Design the shank of the key that tightens a lathe chuck by hand. Sizes in mm, from the shank's tip.

It enters a socket 10 square with 1 mm corner radii, 12 deep, its mouth countersunk to 14. Torque is up to 160 N m when somebody leans on it.

A coil spring round the shank throws the key out when it is let go: 45 long, 18 outside, 15 inside, closed ends. It must stand 10 past the tip before the key goes in. Its rear end has to stay on the shank by its own grip, and the rest must slide freely.

A cross bar of 10 diameter passes through near the other end, held by an M6 × 8 set screw along the shank's axis. Leave room for knuckles between bar and chuck.

The key lies about in oil and chips, and gets dropped. 3,000 a year.

The square decides the material. At 9.85 mm across flats, 160 N m gives 160,000/(0.208 × 9.85³) = 805 MPa of shear. Only a through-hardened steel carries that: 42CrMo4 at about 50 HRC, which leaves roughly a tenth before yield. The shank is turned from bar, milled, drilled, hardened and blackened.

The square's corners are turned to 13 mm to clear the socket's radii, and the tip is chamfered to find the hole. The flats end in a 2 mm radius, because a sharp end would start a crack.

The spring rests on a shoulder 35 mm from the tip, so 10 of its 45 mm stand proud. A seat of 15.3 mm, 3 mm long, grips the end coil; the 14.5 mm neck lets the others slide.

Behind it the shank is 19 mm thick. The bar's hole is 10.1 mm, 87 mm from the tip, which keeps hands off the chuck. With the shank 100 mm long, the set screw ends flush.

The part in build123d (millimetres):

```python
"""Key shank."""

from build123d import *

KEY_D, KEY_L, KEY_SHOULDER, KEY_NECK_D, KEY_TIP_D, KEY_TIP_L, KEY_SQUARE = 19, 100, 35, 14.5, 13, 15, 9.85
KEY_RUNOUT = 2  # radius in which the square's flats end
BAR_HOLE = 10.1
BAR_HEIGHT = 87
GRUB_D = 6
KEY_CHAMFER = 1
SPRING_SEAT_D = 15.3
SPRING_SEAT_L = 3
UP = (Align.CENTER, Align.CENTER, Align.MIN)


def turned(*outline):
    """A solid of revolution about z, from its (radius, z) corners."""
    with BuildPart() as part:
        with BuildSketch(Plane.XZ):
            Polygon(*outline, align=None)
        revolve(axis=Axis.Z)
    return part.part


tip, neck, seat, shank = KEY_TIP_D / 2, KEY_NECK_D / 2, SPRING_SEAT_D / 2, KEY_D / 2
with BuildPart() as key:
    add(turned((0, 0), (tip - 2 * KEY_CHAMFER, 0), (tip, 2 * KEY_CHAMFER), (tip, KEY_TIP_L), (neck, KEY_TIP_L + KEY_CHAMFER),
               (neck, KEY_SHOULDER - SPRING_SEAT_L - KEY_CHAMFER), (seat, KEY_SHOULDER - SPRING_SEAT_L), (seat, KEY_SHOULDER),
               (shank, KEY_SHOULDER), (shank, KEY_L - KEY_CHAMFER), (shank - KEY_CHAMFER, KEY_L), (0, KEY_L)))
    with BuildSketch(Plane.XZ, Plane.YZ):  # the flats of the square
        with GridLocations(KEY_SQUARE + KEY_D, 0, 2, 1):
            RectangleRounded(KEY_D, 2 * KEY_TIP_L, KEY_RUNOUT)
    extrude(amount=shank, both=True, mode=Mode.SUBTRACT)
    with Locations((0, 0, BAR_HEIGHT)):
        Cylinder(BAR_HOLE / 2, 2 * KEY_D, rotation=(0, 90, 0), mode=Mode.SUBTRACT)
        Cylinder(GRUB_D / 2, KEY_L, align=UP, mode=Mode.SUBTRACT)

result = key.part
```
